A toy robot of 7.2 N strides on legs that swing 6 degrees each way. This hidden bar keeps a foot level, as the second side of a parallelogram. Distances "out" are from the robot's middle plane.

- Top pivot: a fixed 4 mm steel shaft, free from 18.7 mm out to its end at 38 mm. The thigh's outer wall begins at 39.2 mm.
- Bottom pivot: a 3 mm steel pin, 125 mm below, between foot cheeks that stand at 30.83 and 45.17 mm out at its height.
- The leg's own pivots lie 18 mm behind both. The toe is 58 mm ahead of the ankle pivot.
- The thigh's inner wall, 19 to 22 mm out, has a slot round the shaft, 7.4 mm wide. Its ends lie 5.46 mm above and below the shaft in mid-swing, and should meet the bar just past a full stride.
- The bar leaves the thigh 53 mm below the shaft, through an opening 7 mm wide, from 30 to 37.5 mm out.
- 120,000 a year.

The worst push comes when the robot tips onto one toe. The bar then carries 7.2 × 58/18 = 23 N in compression, so buckling sizes it.

I give it a cross-shaped section: a flat 5 × 3 mm with a rib 1.8 × 5.6 mm through it. It is about equally stiff both ways, near 32 mm⁴. With ABS at 2,200 MPa it buckles at π² × 2,200 × 32/125² = 44 N, almost twice the load. A plain 5 × 3 mm bar has 11 mm⁴ and would fail at 16 N.

Long eyes keep it from twisting. The top one is 19.9 mm long and the bottom one 13.6 mm, with 0.37 mm free at each cheek. The bores have 0.2 mm of play at their tightest and open towards their mouths, so the cores draw and the pins find their way in.

The top eye is 7 mm across where it lies in the thigh's slot. That leaves 0.1 mm at a full stride before it acts as the leg's stop.

CAD program (OpenSCAD, mm):

```openscad
// Link.

$fn = 96;

WALL = 1.8;
FINE = 0.6;  // draft of the top eye and of the bores
PLAY = 0.2;  // of a bore on its steel pin, in diameter
HIP_Y = 9;
HIP_Z = 145;
LEG = 125;
LINK_GAP = 18;
ANKLE_Z = HIP_Z - LEG;
LINK_Y = HIP_Y - LINK_GAP;
LEG_X = 30;
FOOT_X = 38;

HIP_D = 4;
PIN_D = 3;
THIGH_X = 11;
LINK_X = 34;
LINK_HUB = 6.8;
LINK_EYE = 7;
LINK_RIB = 2.8;

eps = 0.2;

// A bar of half width w, narrowing by the draft over the height h to either side.
module pad(w, h, draft) {
    by = h * tan(draft);
    hull()
        for (side = [0, 1])
            mirror([0, 0, side])
                linear_extrude(h, scale = [1 - by / w, 1 - 2 * by / LEG])
                    square([2 * w, LEG], center = true);
}

// A round pad from height a to height b, widest at the height mid.
module peg(d, a, mid, b, draft) {
    rotate_extrude()
        polygon([
            [0, a],
            [d / 2 - (mid - a) * tan(draft), a],
            [d / 2, mid],
            [d / 2 - (b - mid) * tan(draft), b],
            [0, b]
        ]);
}

// A cored hole that has its size at the height mid, and opens with the draft toward its mouths at a and b.
module tapered(d, a, mid, b, lead = 0.3) {
    ra = d / 2 + (mid - a) * tan(FINE);
    rb = d / 2 + (b - mid) * tan(FINE);
    rotate_extrude()
        polygon([
            [0, a - eps],
            [ra + lead + eps, a - eps],
            [ra, a + lead],
            [d / 2, mid],
            [rb, b - lead],
            [rb + lead + eps, b + eps],
            [0, b + eps]
        ]);
}

// The parallelogram's second side, which keeps the sole level
module link() {
    top = [0, HIP_Z, 0];
    bottom = [0, ANKLE_Z, 0];
    ends = [LEG_X - THIGH_X, LEG_X + THIGH_X - WALL - 0.3];
    hubs = [FOOT_X - LINK_HUB, FOOT_X + LINK_HUB];

    translate([0, LINK_Y, 0])
        rotate([90, 0, 90])
            difference() {
                union() {
                    translate([0, (ANKLE_Z + HIP_Z) / 2, LINK_X]) {
                        pad(2.5, 1.5, 2);
                        pad(0.9, LINK_RIB, 2);
                    }
                    translate(top)
                        peg(LINK_EYE + 0.3, ends[0], LINK_X, ends[1], FINE);
                    translate(bottom)
                        peg(6.6, hubs[0], LINK_X, hubs[1], 1);
                }
                translate(top)
                    tapered(HIP_D + PLAY, ends[0], (ends[0] + ends[1]) / 2, ends[1], 0.6);
                translate(bottom)
                    tapered(PIN_D + PLAY, hubs[0], LINK_X, hubs[1]);
            }
}

link();
```
